A robot's wrist turns by 90° each way on a hollow aluminium shaft. A ball bearing carries the shaft low down, and this part steadies it at the top. Heights count from the top of the nylon cuff that holds both.

- Shaft: a 28 mm anodised journal. Above it a 42 mm disc has its underside at +0.6 mm and must not rub.
- Cuff: bored 31.9 mm, with a recess 36.6 mm across and 1 mm deep at the top.
- Ball bearing: upper face at -8 mm, middle at -11.5 mm.
- Side load: about 200 N in normal work and 460 N in short peaks, mostly from the gear below the bearing.
- Speed: a half turn in 1 to 2 s, without upkeep.
- One per wrist, 40 wrists a year.

Slow turning without upkeep suits a plain bearing, and acetal runs dry on anodised aluminium. It is turned, with seat and bore in one chucking so that they are concentric.

The bore runs on about 6.3 mm of the journal. The peak is then 460 / (28 × 6.3) = 2.6 MPa, low for acetal.

The outside is 32 mm, a press fit of 0.1 mm in the cuff. Pressing closes the bore by up to about the same amount, so it is made 28.15 mm and at least some 0.05 mm of play stays. That play lets the shaft tilt slightly, which is the price of a plain bearing here.

A 36 mm rim lies in the recess and sets the depth. Its top stands at +0.2 mm, 0.4 mm below the disc. The lower end stops at -6.5 mm, 1.5 mm above the ball bearing. Chamfers of 0.4 mm lead the bush into its seat and the shaft into the bore.

CAD program (CadQuery, mm):

```python
"""Wrist bush."""

import cadquery as cq

LEAD_IN = 0.4  # chamfer on the seat's lower end and at the top of the bore
BUSH_BORE, BUSH_D, BUSH_RIM_D, BUSH_TOP, BUSH_RIM_LOW, BUSH_LOW = 28.15, 32, 36, 0.2, -1, -6.5


def turned(profile):
    """A profile of (radius, z) turned about z."""
    return cq.Workplane("XZ").polyline(profile).close().revolve(360, (0, 0), (0, 1))


def bush_profile():
    return [(BUSH_BORE / 2, BUSH_LOW), (BUSH_D / 2 - LEAD_IN, BUSH_LOW), (BUSH_D / 2, BUSH_LOW + LEAD_IN), (BUSH_D / 2, BUSH_RIM_LOW), (BUSH_RIM_D / 2, BUSH_RIM_LOW),
            (BUSH_RIM_D / 2, BUSH_TOP), (BUSH_BORE / 2 + LEAD_IN, BUSH_TOP), (BUSH_BORE / 2, BUSH_TOP - LEAD_IN)]


result = turned(bush_profile())
```
